At the end of a 5 mm surgical instrument, this part carries two jaws and rolls ±180° in the wrist. The wrist's end face is the datum. Above it the wrist has a 3 mm bore, 4.5 mm deep, crossed by a 1 mm spring pin that lies 2 mm above the face and 1.4 mm off the axis and must hold the part in. A flexible shaft of 1.4 mm is welded on top and turns the part with up to 0.2 N m; a 0.45 mm rope runs through it to the moving jaw. The jaws, together 2.5 mm thick, sit on a 1 mm pin 5.5 mm below the face and reach 12 mm further. One jaw is welded fast. The tip takes 10 N sideways inside the patient, for one operation. Sixty are needed a year.

The retaining pin decides the strength. It passes so near the axis that its groove must be cut down to 1.7 mm, and the rope needs a 0.8 mm bore through the same place. Ten newtons at the tip, 17.5 mm below the face, put 44 N on the stem's upper end and 44 × 2.55 / 0.46 = 244 MPa into that neck, with the roll torque on top. So I use 420 steel, hardened to 46 HRC after the fixed jaw is welded on.

It is turned in one piece. The 2.95 mm stem runs in the wrist's bore on a land at each side of the 1.1 mm groove. Below it the body has the instrument's full 5 mm. A 2.6 mm slot takes the jaws with 0.1 mm of play and leaves cheeks of 1.2 mm, cross drilled 1 mm to grip the jaws' spring pin.

CAD program (CadQuery, mm):

```python
"""Tip head."""

import cadquery as cq

SHAFT_D = 5
WRIST_END = -16
JAW_PIN = -21.5


def make_tip_head():
    """The flexible shaft ends on its top; the jaw's rope goes on through its bore. z = 0 is the end of the instrument's shaft; the wrist's end face lies at z = -16, and the jaws point down."""
    head = (
        cq.Workplane("XZ")
        .polyline([
            (0.8 / 2, WRIST_END + 4),
            (2.95 / 2, WRIST_END + 4),
            (2.95 / 2, WRIST_END + 2.55),
            (1.7 / 2, WRIST_END + 2.55),
            (1.7 / 2, WRIST_END + 1.45),
            (2.95 / 2, WRIST_END + 1.45),
            (2.95 / 2, WRIST_END - 0.05),
            (SHAFT_D / 2, WRIST_END - 0.05),
            (SHAFT_D / 2, JAW_PIN - 1.8),
            (0.8 / 2, JAW_PIN - 1.8),
        ])
        .close()
        .revolve(360, (0, 0, 0), (0, 1, 0))
    )
    slot = cq.Workplane("XY", origin=(0, 0, JAW_PIN - 2)).box(6, 2.6, 5.6, centered=(True, True, False))
    pin_hole = cq.Workplane("XZ", origin=(0, 0, JAW_PIN)).circle(1 / 2).extrude(3, both=True)
    return head.cut(slot).cut(pin_hole)


result = make_tip_head()
```
